- Holds the front of a tube-shaped instrument on a sun tracker and lets its aim be trimmed.
- Datum: the elevation axis and the flange face that it bolts to; s toward the sun, x out from the face, mm.
- Flange: two M5 threads at s = 38, 20 above and below the axis.
- The instrument wears a ring, Ø56 and 6.35 wide, centred at x = 61, s = 48.8. The ring has a flat 23.5 out from its centre, facing away from the flange, and a groove 4 wide, Ø54.5.
- The ring must be able to shift 1.5 sideways, and to slide out rearward without losing its aim.
- An arm, 20 square, lies on the flange face from 31 to 51 above the axis.
- A round cap, Ø58 and 9 high, stands on the flange face, centred on the axis; the foot must end short of it.
- Load: 40 N in any direction. Outdoors. 300 a year.

The plate must stand square to the flange, so it is sawn from 6061 angle, 6.35 mm thick, whose corner is already square and stiff. Such angle is rounded in its inner corner, commonly to 6 mm or more. The 10 mm washers under the M5 heads come within 2.65 mm of the plate and would ride up on that radius, so the inner corner is milled out to a radius of 2 mm.

The opening is 60 mm, which leaves 2 mm round the ring for trimming. It has a flat too, 4.5 mm outside the ring's. Four M3 set screws hold the ring: two slanted ones, 120° either side of the outward direction, end in its groove and set the aim. Two from the outer end bear on the flat. Only these two are slackened to take the instrument out, so the aim stays. To leave the slanted screws, the ring must first shift outward by its groove's depth over cos 60°, 0.75 / 0.5 = 1.5 mm. A round opening with its flat 3 mm outside the ring's would stop it 2.3 mm from centre, and a ring trimmed more than 0.8 mm outward couldn't come out, though 1.5 mm is asked for. So the outer half of the opening, with its flat, lies 1.5 mm further out, joined to the inner half by straight sides: the ring can go 3.8 mm outward, and needs 1.5 + 1.5 = 3 mm. The outer screws keep 6.25 mm of thread. The ring also leaves through the plate that holds the instrument's rear, so that plate's designer is asked to move the outer half of its opening by the same 1.5 mm.

The slanted holes meet the plate's edge at an angle, so each starts on a small spot face; nearly 8 mm of thread remains. Beside the opening the plate narrows to 4 mm on each side, so the set screws are tightened lightly. A notch at the upper inner corner clears the arm.

The model, in build123d:

```python
"""Front cradle plate.

The origin is level with the elevation axis, where the flange face meets the plate's sunward face.
x runs out from the flange, y up and z away from the sun, so that s = 52 - z.
"""

from math import cos, radians, sin
from build123d import *

CLEAR = {2: 2.2, 3: 3.4, 4: 4.5, 5: 5.5, 6: 6.6, 8: 9, 10: 11}
FOOT_S = 38
FOOT_PITCH = 40
CRADLE_L, CRADLE_H, CRADLE_T, CRADLE_BORE, TUBE_OUT = 95.25, 68, 6.35, 60, 61
FRONT_S = 52
FRONT_FOOT = 22.225
CRADLE_FLAT = 26.5
CRADLE_FLAT_R = 8
CRADLE_EXIT = 1.5  # the opening's outer half lies this much further out, so that a ring trimmed outward can still leave the slanted screws
CRADLE_ROOT_R = 2  # the angle's inner corner is milled out to this, clear of the M5 washers
FLAT_SCREW_PITCH = 23
AIMING_SPOT_D, AIMING_SPOT_DEEP = 4.5, 1.5  # spot faces, square to the slanted aiming screws
ARM_W = 20
ARM_UP = 41
ARM_NOTCH_X, ARM_NOTCH_Y = ARM_W + 0.5, ARM_UP - ARM_W / 2 - 0.3
UP = (Align.CENTER, Align.CENTER, Align.MIN)
DOWN = (Align.CENTER, Align.CENTER, Align.MAX)


def polar(r, angle):
    return r * cos(radians(angle)), r * sin(radians(angle))


def frame(origin, z, x=None):
    return Location(Plane(origin, x_dir=x, z_dir=z))


def radial(r, angle, z):
    """A place on a round piece, its z pointing outward."""
    return frame((*polar(r, angle), z), (*polar(1, angle), 0), (0, 0, 1))


def drill(places, d, depth):
    with Locations(*places):
        Cylinder(d / 2, depth, align=DOWN, mode=Mode.SUBTRACT)


AIMING_ANGLES = (120, 240)


def foot_holes(s):
    """Where the foot of a plate whose outer face lies at s takes its screws."""
    return [frame((CRADLE_T, y * FOOT_PITCH / 2, abs(s) - FOOT_S), (1, 0, 0)) for y in (-1, 1)]


def on_flat(x):
    """Where the two screws that bear on a ring's flat pass x."""
    return [frame((x, y * FLAT_SCREW_PITCH / 2, CRADLE_T / 2), (1, 0, 0)) for y in (-1, 1)]


AIMING_SPOTS = [Pos(TUBE_OUT, 0, 0) * radial(CRADLE_H / 2 / abs(sin(radians(a))) - AIMING_SPOT_DEEP, a, CRADLE_T / 2) for a in AIMING_ANGLES]
AIMING_HOLES = AIMING_SPOTS + on_flat(CRADLE_L)


def angle_plate(foot, s):
    with BuildPart() as plate:
        Box(CRADLE_L, CRADLE_H, CRADLE_T, align=(Align.MIN, Align.CENTER, Align.MIN))
        Box(CRADLE_T, CRADLE_H, foot, align=(Align.MIN, Align.CENTER, Align.MIN))
        fillet(plate.edges().sort_by_distance((CRADLE_T, 0, CRADLE_T))[0], CRADLE_ROOT_R)
        drill(foot_holes(s), CLEAR[5], CRADLE_T)
    return plate.part


def cradle_opening():
    """Two half circles joined by straight sides, the outer one cut off by the flat."""
    r, out = CRADLE_BORE / 2, TUBE_OUT + CRADLE_EXIT
    with BuildSketch() as opening:
        with BuildLine():
            ThreePointArc((TUBE_OUT, r), (TUBE_OUT - r, 0), (TUBE_OUT, -r))
            Line((TUBE_OUT, -r), (out, -r))
            ThreePointArc((out, -r), (out + r, 0), (out, r))
            Line((out, r), (TUBE_OUT, r))
        make_face()
        with Locations((out + CRADLE_FLAT, 0)):
            Rectangle(CRADLE_BORE, CRADLE_BORE, align=(Align.MIN, Align.CENTER), mode=Mode.SUBTRACT)
        fillet(opening.vertices().group_by(Axis.X)[-1], CRADLE_FLAT_R)
    return opening.sketch


def cradle_plate(foot, s):
    """The two slanted screws hold the aim. With the two outer ones slackened by 2, the instrument shifts 1.5 outward and slides out rearward with its ring on."""
    with BuildPart() as plate:
        add(angle_plate(foot, s))
        extrude(cradle_opening(), CRADLE_T, mode=Mode.SUBTRACT)
        with Locations(*AIMING_SPOTS):
            Cylinder(AIMING_SPOT_D / 2, 2 * AIMING_SPOT_DEEP, align=UP, mode=Mode.SUBTRACT)
        drill(AIMING_HOLES, 3, CRADLE_BORE / 2)
    return plate.part


with BuildPart() as plate:
    add(cradle_plate(FRONT_FOOT, FRONT_S))
    with Locations((0, ARM_NOTCH_Y, 0)):  # room for the arm
        Box(ARM_NOTCH_X, ARM_W, FRONT_FOOT, align=Align.MIN, mode=Mode.SUBTRACT)

result = plate.part
```
